The roof of an enclosed pipetting workstation must let the user look in, keep dust and hands out, and stand daily wiping with 70% ethanol at 5 to 40 °C. Measured from its middle, it rests on two aluminium cross members whose tops are flat from 242 to 265 mm to the front and to the back and then curve down; they have M4 threads at x = 0 and ±265 mm, y = ±254 mm, and the screws carry 12 mm washers. The frame's side edges stand at x = ±285 mm, the moving head passes 29 mm below, the roof bears only its own weight, and 150 are made a year.

Ethanol rules out acrylic, which crazes in it, so this is tinted polycarbonate. At 150 a year I rout it from 4 mm sheet, which needs no tool.

The pane measures 568 x 528 mm. That leaves 1 mm to the frame on each side, and puts the front and rear edges 1 mm short of where the cross members start to curve, so it lies flat on them.

Polycarbonate grows more than the aluminium below it. Over the 530 mm between the outer screws and 35 K, the difference is 530 × 35 × (65 − 23) × 10⁻⁶ = 0.8 mm. Holes of 6 mm leave 1 mm round an M4 screw, enough even if one end stays put, and the 12 mm washers still cover them.

Between the cross members the sheet sags about 3 mm under its own weight, well clear of the head.

The part in CadQuery (millimetres):

```python
"""Top pane."""

import cadquery as cq


def grid(xs, ys):
    return [(x, y) for x in xs for y in ys]


def pair(half, middle=0):
    return middle - half, middle + half


def row(count, pitch, middle=0):
    return [middle + (k - (count - 1) / 2) * pitch for k in range(count)]


PANE = 4
PANE_HOLE = 6
PANE_GAP = 1
POST = 285  # inner edge of the side frames
PANE_EDGE = POST - PANE_GAP
TOP_PANE = 264
TOP_HOLES = grid(row(3, 265), pair(254))

radius = 6

pane = (
    cq.Workplane("XY")
    .rect(2 * PANE_EDGE, 2 * TOP_PANE)
    .extrude(PANE)
    .edges("|Z")
    .fillet(radius)
    .faces(">Z")
    .workplane(origin=(0, 0, PANE))
    .pushPoints(TOP_HOLES)
    .hole(PANE_HOLE)  # wide holes let the pane grow
)

result = pane
```
